Inside a press's hollow steel column, cables need something to be tied to at seven places, some on upright faces and some on level ones, always between two side plates 364.6 mm apart. Up to eleven cables pass one place, each 3.7 to 10.6 mm thick and at its own distance from the middle, up to 158 mm to either side, and power must stay apart from signals. The parts go in while the frame is being welded, then through its stress-relief furnace and paint; they carry only the cables' weight, and 1,050 are needed a year.

One bar has to suit seven places with different cables, so it has no fixed cable positions. A row of 33 slots at 10 mm pitch runs across it. A tie goes down one slot and up the next, and holds its cable on the 4 mm bridge between them. The last bridges lie 155 mm from the middle, within 3 mm of the outermost cables.

Each slot is 6 mm wide and 14 mm long, with its length along the cable, so the tie's band lies flat in it.

The bar is laser-cut from 3.04 mm S235 sheet, 24 mm wide, which can be welded to the frame and survives the furnace; plastic ducting would not. Both ends are folded into 20 mm feet. They lie flat on the side plates, so the bar sits square while it is tacked and the weld has more than a sheet edge to hold.

CAD program (build123d, mm):

```python
"""Tie bar. Its folded feet lie on the side plates."""

from build123d import *

skin_r = 3
frame_w = 390
side_t = 12.7
inner_w = frame_w - 2 * side_t
rung_w, rung_t, rung_pitch, rung_foot = 24, 3.04, 10, 20  # slotted bars that the cables are tied to


def outline(points, plane=Plane.XY):
    """A sketch through corners (u, v) or (u, v, radius)."""
    with BuildSketch(plane) as shape:
        with BuildLine():
            Polyline(*[p[:2] for p in points], close=True)
        make_face()
        for u, v, radius in (p for p in points if len(p) == 3):
            fillet(shape.vertices().sort_by_distance((u, v, 0))[0], radius)
    return shape.sketch


def folded(path, t):
    """Corners of a bent sheet's section. The path is one face, with the inside radius at each bend; the metal lies to its left."""
    ways = [(Vector(*b[:2]) - Vector(*a[:2])).normalized() for a, b in zip(path, path[1:])]
    near, far = [], []
    for point, a, b in zip(path, [ways[0], *ways], [*ways, ways[-1]]):
        other = Vector(*point[:2]) + Vector(-a.Y - b.Y, a.X + b.X) * (t / (1 + a.dot(b)))
        turns_left = a.cross(b).Z > 0
        near.append((*point[:2], *(r + t * turns_left for r in point[2:])))
        far.append((other.X, other.Y, *(r + t * (not turns_left) for r in point[2:])))
    return near + far[::-1]


def slot(places, w, length, depth):
    """Round-ended slots along each place's y."""
    with BuildSketch(*[Plane(p) for p in places]) as shape:
        SlotOverall(length, w, rotation=90)
    extrude(shape.sketch, -depth, mode=Mode.SUBTRACT)


def tie_slots(length):
    count = int(length / 2 / rung_pitch) - 1
    slot([Pos(rung_pitch * i, 0, rung_t / 2) for i in range(-count, count + 1)], 6, 14, rung_t)


x, back = inner_w / 2, -rung_t / 2
with BuildPart() as part:
    section = folded([(-x, back + rung_foot), (-x, back, skin_r), (x, back, skin_r), (x, back + rung_foot)], rung_t)
    extrude(outline(section, Plane.XZ), rung_w / 2, both=True)
    tie_slots(inner_w - rung_foot)

result = part.part
```
